- Supports the inner end of the input shaft in a robot's wrist reducer, and keeps the reducer's grease out of the wrist.
- Datum: the reducer's output face, which is bolted against the wrist. It has a Ø36 opening round the shaft.
- Wrist: a Ø36 through hole, with a recess at its mouth Ø39.4 and 2 mm deep from the datum. The wall is 5.5 mm thick in all, recess included.
- Bearing: 688, 8 × 16 × 5 mm, starting 1 mm beyond the datum. The shaft's end is flush with the bearing's far side.
- A motor stands in the wrist, 9.5 mm from the datum.
- Radial load about 70 N from the belt.
- There is no room for screws. 300 a year.

A closed cup does both jobs: it seats the bearing and has no hole for grease to pass. Its body is Ø36.04, pressed into the Ø36 hole over the 3.5 mm of wall beyond the recess.

A press fit alone might creep, so a Ø39 rim 1.9 mm thick drops into the recess. Once the reducer is bolted on, the rim is shut in and holds the cap both ways, without a screw. A rim exactly as thick as the recess is deep would hold the reducer off the wrist if it came out a few hundredths thick, so this one is 0.1 mm thinner, at its open face. The cap can then creep by about 0.1 mm, which does no harm.

The bearing's seat is 5.9 mm deep and, once in the wrist, 0.01 mm under size. Its floor has a Ø13.6 relief 0.5 mm deep, so only the outer ring touches and the shaft's end turns free. A 1 mm end wall closes it. That makes 7.4 mm in all, which begins 0.1 mm beyond the datum and ends 2 mm short of the motor.

The seat is turned to Ø16.00, since the press fit round the cap closes it by about 0.01 mm. Turned to Ø15.99, it would end 0.02 mm under size, and that can use up the small bearing's clearance.

70 N is little, so 6061 is enough. It is turned from bar.

The part in CadQuery (millimetres):

```python
"""J5 input cap. Pressed into the wrist, with its rim shut in under the reducer's output face.
That face, the datum, is at z = 8.5, and z points into the wrist."""

import cadquery as cq

LEAD_IN = 0.5
HUB_PRESS = 0.04
J5_UNIT_RING_T = 8.5
J5_UNIT_HOLE = 36
J5_FRONT_D = 16
J5_FRONT_WIDTH = 5
SMALL_PRESS = 0.01
CAP_SQUEEZE = 0.01  # the press fit round the cap closes the bearing's seat by this much
TUBE_RIM = 2
TUBE_RIM_OUT = 1.5
CAP_PLAY = 0.1  # of the rim in its recess, so that it can't hold the reducer off the wrist

J5_FRONT_Z = J5_UNIT_RING_T + 1
J5_FRONT_END = J5_FRONT_Z + J5_FRONT_WIDTH
CAP_RIM, CAP_HEAD = J5_UNIT_HOLE / 2 + TUBE_RIM_OUT, (J5_UNIT_HOLE + HUB_PRESS) / 2
CAP_SEAT, CAP_FACE = (J5_FRONT_D - SMALL_PRESS + CAP_SQUEEZE) / 2, J5_UNIT_RING_T + CAP_PLAY
CAP_PROFILE = [
    (CAP_SEAT, CAP_FACE + 0.3),
    (CAP_SEAT + 0.3, CAP_FACE),
    (CAP_RIM - 0.3, CAP_FACE),
    (CAP_RIM, CAP_FACE + 0.3),
    (CAP_RIM, J5_UNIT_RING_T + TUBE_RIM),
    (CAP_HEAD, J5_UNIT_RING_T + TUBE_RIM),
    (CAP_HEAD, J5_FRONT_END + 1.5 - LEAD_IN),
    (CAP_HEAD - LEAD_IN, J5_FRONT_END + 1.5),
    (0, J5_FRONT_END + 1.5),
    (0, J5_FRONT_END + 0.5),
    (J5_FRONT_D / 2 - 1.2, J5_FRONT_END + 0.5),
    (J5_FRONT_D / 2 - 1.2, J5_FRONT_END),
    (CAP_SEAT, J5_FRONT_END),
]

result = (
    cq.Workplane("XZ")
    .polyline(CAP_PROFILE)
    .close()
    .revolve(360, (0, 0, 0), (0, 1, 0))
)
```
